An idler wheel at the front of a mower's rubber track turns on two sealed ball bearings, 20 mm bore and 14 wide, whose outer faces lie 34 mm each side of the wheel's middle. The axle stands still between two fork arms, 6 mm thick, with inner faces 40 mm from the middle; an M12 x 20 bolt comes through each arm into the axle. A spacer ring is pressed on each end, between bearing and arm. The track can pull on the wheel with 5.05 kN in reverse. Wheel, bearings and axle are assembled first and slid into the fork from the front as a unit, in wet and dirty surroundings. The product needs 400 a year.

Since the unit slides in between fixed arms, the axle is 79.4 mm long in an 80 mm gap. The bolts then draw the arms in by 0.3 mm a side.

Each bearing slides on a 19.98 mm journal. Between them the axle is 25 mm thick, and its shoulders stand 0.2 mm clear of the inner rings, so that length errors don't load the balls sideways.

Half the pull, 2.53 kN, acts 13 mm inside each arm and gives 33 N·m. The weakest place is the journal at the shoulder, where the M12 thread leaves a 20 mm tube with a 12 mm bore: 684 mm³, so 48 MPa. C45 bright bar takes that easily.

It is turned, with 22 mm of thread in each end. The bolt uses nearly 14 mm of it. Zinc plating keeps rust off.

The model, in build123d:

```python
"""Idler axle."""

from build123d import *

PITCH = {3: 0.5, 4: 0.7, 5: 0.8, 6: 1, 8: 1.25, 10: 1.5, 12: 1.75, 16: 2}
IDLER_HALF = 34
BEARING_BORE = 20
BEARING_W = 14
JOURNAL = BEARING_BORE - 0.02
AXLE_D = 25
SPACER_W = 6
BEARING_FLOAT, AXLE_PLAY = 0.2, 0.3  # at each side of an inner ring; at each end of an axle until its bolts are drawn up
AXLE_STUB = SPACER_W - AXLE_PLAY
AXLE_THREAD, AXLE_DRILL = 22, 29


def outline(points, plane=Plane.XY):
    with BuildSketch(plane) as sketch:
        with BuildLine():
            Polyline(*points, close=True)
        make_face()
    return sketch.sketch


def half_section(points, blended=(), r=3):
    """A turned piece's section, as (radius, z) points; the blended corners are rounded on both sides of z = 0."""
    with BuildSketch(Plane.XZ) as section:
        add(outline(points))
        for x, y in mirrored_in_z(list(blended)):
            fillet(section.vertices().sort_by_distance((x, y, 0))[0], r)
    return section.sketch


def mirrored_in_z(points):
    return points + [(r, -z) for r, z in reversed(points)]


def tapped_end(d, thread, drill, z, way):
    """Half section of a blind tapped hole in a shaft's end at z, from its mouth to the drill's point."""
    core = (d - PITCH[d]) / 2
    return [(d / 2, z), (d / 2, z + way * thread), (core, z + way * thread), (core, z + way * drill), (0, z + way * (drill + 0.6 * core))]


def axle_section(half):
    end, seat, r = half + AXLE_STUB, half - BEARING_W - BEARING_FLOAT, JOURNAL / 2
    return mirrored_in_z(tapped_end(12, AXLE_THREAD, AXLE_DRILL, end, -1)[::-1] + [(r - 0.8, end), (r, end - 0.8), (r, seat), (AXLE_D / 2, seat)])


section = axle_section(IDLER_HALF)

with BuildPart() as piece:
    revolve(half_section(section), Axis.Z)

result = piece.part
```
